If the lift drive of a telescopic camera column lets go, the moving stages must land on stops and stay captive. Three stops share each stage's load, up to 74 kg, but one must hold all of it, 730 N, if the landing is uneven; each sits on a flat carrier with M4 threads 16 apart, their line 12 below the end of a guide rail, and carries a rubber pad 5 thick that fills the space up to the rail's end. The guide block that lands is 32 wide and occupies the space from 2.5 to 14.5 above the carrier's face, while the sliding tube passes 15 above that face; the yearly need is 480.

A plain block does this: 32 wide like the guide block, 14 high and 12 thick, sawn from stainless flat bar. Steel takes a knock on a small face without bruising, and stainless needs no coat.

At 12 thick it meets the block over 9.5 of its depth and still clears the sliding tube by 3. A cap head, 4 high, would foul the tube there, so the two M4 screws are countersunk flush.

The worst static load is 730 N about 7 above the carrier. It tips the stop about its edge, 7 from the screws' line, and so pulls them with roughly 730 N together, which two M4 screws hold easily. A real drop is another matter, and the stops alone don't hold it. Over the full stroke of 400, 74 kg gathers at least 290 J, for the head falls twice as far. Even if the pads gave all their 5, that makes 58 kN, or 19 kN on each of three stops: nearly 10 kN of pull on each screw and as much shear, where an M4 of class 10.9 breaks at about 9 kN. So the lift screw's designer is asked for a centrifugal brake on the screw that keeps each stage's fall to 0.2 m/s: at 20 turns a second it has to take the 2.3 N m with which 74 kg, sinking 20 a turn, drives the screw. The lift drive itself lowers at up to 17.5 turns a second, so the brake's shoes may already drag on the way down; a freewheel spares the motor their drag on the way up, and lets them run on when the stages land. The brake works only while the stages hang on the lift screws: at 20 and 32 thick these barely feel 730 N, and safety nuts take over if a ball nut fails. The head then lands at 0.4 m/s at most, where 74 kg brings 6 J, and the lift screws with their pulley, at 20 turns a second, bring 7 J more. Rubber pushes back harder the further it gives, so over half the pads' thickness these 13 J and the weight peak at about 12 kN. That is 4 kN on each of three stops, or 2 kN of pull and as much shear on each M4 screw, which holds. One stop alone would break under it, so the three pads of a stage must lie level within 0.5. The model below shows only the bare stop: the brake belongs to the lift screw, and without it the stops don't hold a drop. The impact of that landing has to be tested.

The part in CadQuery (millimetres):

```python
"""Stage stop."""

import cadquery as cq

CLEAR = {3: 3.4, 4: 4.5, 5: 5.5, 6: 6.6, 8: 9, 10: 11}
SUNK_HEAD = {4: (9, 2.5), 5: (11.2, 3)}  # ISO 10642: head, key
SLIDER_W = 32
STOP_H = 14
STOP_T = 12
STOP_SCREW = 8

# three share a landing at up to 0.2 m/s, their pads level within 0.5
stop = (
    cq.Workplane("XY")
    .box(SLIDER_W, STOP_H, STOP_T, centered=(True, True, False))
    .faces(">Z")
    .workplane(origin=(0, 0, STOP_T))
    .pushPoints([(-STOP_SCREW, 0), (STOP_SCREW, 0)])
    .cskHole(CLEAR[4], SUNK_HEAD[4][0], 90)
)

result = stop
```
